- The lid over a drone's battery, opened by hand at every battery change; it must lie flush with the body.
- Coordinates: x aft, y to starboard; depths are from the outer crown, whose surface is supplied.
- Nominal outline: corners (17.5, 0) R25, (107, ±160) R32, (216, ±160) R48. The shell's opening is 0.4 mm larger all round.
- Seat: a lip 1.04 mm deep, reaching 6 mm inside the outline.
- Six fixed magnets, 8 × 2 mm, with upper faces 4.4 mm deep, lie 15.5 mm inward from rim points (62.3, ±80), (131, ±160) and (216, ±70).
- A finger dish, 24 × 17.6 mm, is centred at (155, 164.2).
- Air load: up to 23 N of suction at 100 km/h. Outdoor use in sun.
- Yearly need: 60.

The lid has to hold against 23 N of suction yet open without tools. Six magnet pairs give about 40 N in all, and a finger at one edge peels them off a few at a time.

Sintered PA12 carries the curved skin, magnet cups and guides in one piece. A formed lid would need the cups and guides bonded on. Paint seals the surface and matches the body.

The skin is 0.95 mm thick, so it lies flush on a lip 1.04 mm deep. It stops 0.4 mm inside the nominal outline, which leaves an even 0.8 mm gap to the shell. A skin this thin would flap over a 319 mm width, so a bead 1.2 mm wide runs round it to a depth of 3.2 mm, 1 mm inside the lip.

Six guides, 1.6 mm thick and 10 mm deep, taper by 3 mm and run down the lip's edge with 0.3 mm of play. They centre the lid before the magnets catch.

The model, in CadQuery:

```python
"""Front hatch."""

import math
import cadquery as cq

HALF_SPAN = 1000
JOINT_Y = 375
NOSE_X, LEAD_SWEEP, NOSE_ROUND = -25, 28.5, 6
TAIL_X, TRAIL_SWEEP, TAIL_ROUND, TRAIL_HALF = 505, 13.1, 20, 1.4
WING_ROWS = [(0, 88, 0.43, 0.54, 1.55), (65, 85, 0.41, 0.63, 1.7), (110, 76, 0.40, 0.71, 1.8),
             (160, 58, 0.38, 0.73, 1.8), (220, 42, 0.34, 0.67, 1.8), (290, 31, 0.28, 0.59, 1.8),
             (JOINT_Y, 27, 0.25, 0.52, 1.75), (870, 17, 0.27, 0.52, 1.5), (935, 14, 0.28, 0.52, 1.4),
             (979, 8.5, 0.32, 0.52, 1.3), (997, 3.5, 0.38, 0.5, 1.2), (HALF_SPAN, 1.6, 0.4, 0.5, 1.2)]
HALF_STATIONS = (5, 12, 23, 41, 65, 88, 110, 135, 160, 190, 222, 256, 290, 325, 360, 390, 410)
BODY_STATIONS = (*(-y for y in HALF_STATIONS[::-1]), 0, *HALF_STATIONS)
CHORD_POINTS = 16
FRONT_HATCH = [(17.5, 0, 25), (107, 160, 32), (216, 160, 48), (216, -160, 48), (107, -160, 32)]
HATCH_WALL = 0.95
HATCH_GAP = 0.8
LIP_IN = 6
BEAD_DEPTH = 3.2
MAGNET_D, MAGNET_H, MAGNET_DEPTH, MAGNET_REACH = 8, 2, 4.4, 15.5
FRONT_MAGNETS = [(62.3, 80, -29.2), (131, 160, -90), (216, 70, 180)]  # x, y on the rim, and the way inward
FRONT_GUIDES = [(45.5, 50, -29.2), (140, 160, -90), (216, 35, 180)]
GUIDE_PLAY, GUIDE_THICK, GUIDE_STRAIGHT, GUIDE_DEEP, GUIDE_TAPER = 0.3, 1.6, 3.5, 10, 3


def sin(a):
    return math.sin(math.radians(a))


def cos(a):
    return math.cos(math.radians(a))


def tan(a):
    return math.tan(math.radians(a))


def between(rows, at):
    """A table's row at any station, on curves that pass through its rows and never overshoot them."""
    rates = [[(v - u) / (b[0] - a[0]) for u, v in zip(a, b)] for a, b in zip(rows, rows[1:])]
    first = rates[0] if rows[0][0] else [1] + [0] * len(rows[0])  # level on the centreline
    slopes = [first, *([2 * p * q / (p + q) if p * q > 0 else 0 for p, q in zip(a, b)] for a, b in zip(rates, rates[1:])), rates[-1]]
    k = min(max(sum(r[0] <= at for r in rows) - 1, 0), len(rows) - 2)
    h = rows[k + 1][0] - rows[k][0]
    t = (at - rows[k][0]) / h
    return [(1 + 2 * t) * (1 - t) ** 2 * a + t * (1 - t) ** 2 * h * p + t * t * (3 - 2 * t) * b + t * t * (t - 1) * h * q
            for a, b, p, q in zip(rows[k], rows[k + 1], slopes[k], slopes[k + 1])][1:]


def lead(y):
    return NOSE_X + tan(LEAD_SWEEP) * math.hypot(y, NOSE_ROUND)


def trail(y):
    return TAIL_X + tan(TRAIL_SWEEP) * math.hypot(y, TAIL_ROUND)


def aerofoil(s, high, at, nose, reflex, edge):
    """Height of a reflexed section at the fraction s of its chord."""
    if s < at:
        return high * (1 - (1 - max(s, 0) / at) ** 2) ** nose
    u = (s - at) / (1 - at)
    return edge + (high - edge) * (1 - reflex * u * u + (reflex - 1) * u ** 3)


def height(x, y):
    """z of the crown."""
    return aerofoil((x - lead(y)) / (trail(y) - lead(y)), *between(WING_ROWS, abs(y)), TRAIL_HALF)


def normal(x, y, step=0.01):
    dx, dy = height(x + step, y) - height(x - step, y), height(x, y + step) - height(x, y - step)
    return cq.Vector(-dx, -dy, 2 * step).normalized()


def on_skin(x, y, heading=0):
    """A place on the surface, with z outward."""
    n, way = normal(x, y), cq.Vector(cos(heading), sin(heading), 0)
    return cq.Plane(origin=(x, y, height(x, y)), xDir=way - cq.Vector(0, 0, way.dot(n) / n.z), normal=n)


def crown_points(y, depth):
    """The crown's section at y, or a layer so deep under it, from the leading edge aft."""
    a, b = lead(y), trail(y)
    nose = a + depth * min(math.hypot(1, (lead(y + 0.01) - a) / 0.01), 16)
    points = []
    for k in range(1, CHORD_POINTS - 1):
        x = a + (b - a) * (1 - cos(90 * k / CHORD_POINTS))
        n, z = normal(x, y), height(x, y)
        reach = depth / max(1 - n.y ** 2, 0.1)
        points.append(cq.Vector(max(x - reach * n.x, nose + 0.6 * (x - a)), y, max(z - reach * n.z, min(0.35, 0.5 * z))))
    return points


def curve(points):
    return cq.Edge.makeSpline(points, parameters=list(range(len(points))))


def closed(*edges):
    """A wire of these curves, each joined to the next by a line."""
    return cq.Wire.assembleEdges(
        [e for a, b in zip(edges, edges[1:] + edges[:1]) for e in (a, cq.Edge.makeLine(a.endPoint(), b.startPoint()))])


def crown_layer(outer, inner):
    """What lies between two depths under the crown."""
    sections = [closed(curve(crown_points(y, outer)), curve(crown_points(y, inner)[::-1])) for y in BODY_STATIONS]
    return cq.Workplane(obj=cq.Solid.makeLoft(sections))


def hatch_column(rows, grow):
    column = (
        cq.Workplane("XY", origin=(0, 0, 10))
        .polyline([r[:2] for r in rows[::-1]])
        .close()
        .offset2D(grow)
        .extrude(100)
    )
    for x, y, radius in rows:
        column = column.edges(cq.selectors.NearestToPointSelector((x, y, 60))).fillet(radius + grow)
    return column


def magnet_places(rows):
    """Where two magnets meet, with x pointing away from the rim."""
    return [cq.Workplane(on_skin(x + MAGNET_REACH * cos(way), s * (y + MAGNET_REACH * sin(way)), s * way)).workplane(offset=-MAGNET_DEPTH)
            for x, y, way in rows for s in (-1, 1)]


def guide(x, y, way):
    """A tapered fin under a hatch; it runs down the lip's edge and centres the hatch before the magnets catch."""
    inward, wide = cq.Vector(cos(way), sin(way), 0), 8
    edge = cq.Vector(x, y, 0) + inward * (LIP_IN + GUIDE_PLAY)
    z0, z1 = (height(p.x, p.y) for p in (edge, edge + inward * wide))
    return (
        cq.Workplane(cq.Plane(origin=(edge.x, edge.y, z0), xDir=inward, normal=inward.cross(cq.Vector(0, 0, 1))))
        .polyline([(0, -0.6), (0, -GUIDE_STRAIGHT), (GUIDE_TAPER, -GUIDE_DEEP), (GUIDE_TAPER + 1.5, -GUIDE_DEEP), (wide, z1 - z0 - 0.6)])
        .close()
        .extrude(GUIDE_THICK / 2, both=True)
    )


rows = FRONT_HATCH
magnets = FRONT_MAGNETS
guides = FRONT_GUIDES

bead = hatch_column(rows, -LIP_IN - 1).cut(hatch_column(rows, -LIP_IN - 2.2))
lid = crown_layer(0, HATCH_WALL).intersect(hatch_column(rows, -HATCH_GAP / 2))
lid = lid.union(crown_layer(HATCH_WALL / 2, BEAD_DEPTH).intersect(bead))  # stiffens the hatch
for x, y, way in guides:
    for s in (-1, 1):
        lid = lid.union(guide(x, s * y, s * way))

places = magnet_places(magnets)
for place in places:
    lid = lid.union(place.circle(MAGNET_D / 2 + 1.4).extrude(MAGNET_DEPTH - 0.5, combine=False))
for place in magnet_places(magnets):
    lid = lid.cut(place.circle(MAGNET_D / 2 + 0.1).extrude(MAGNET_H + 0.05, combine=False))

result = lid
```
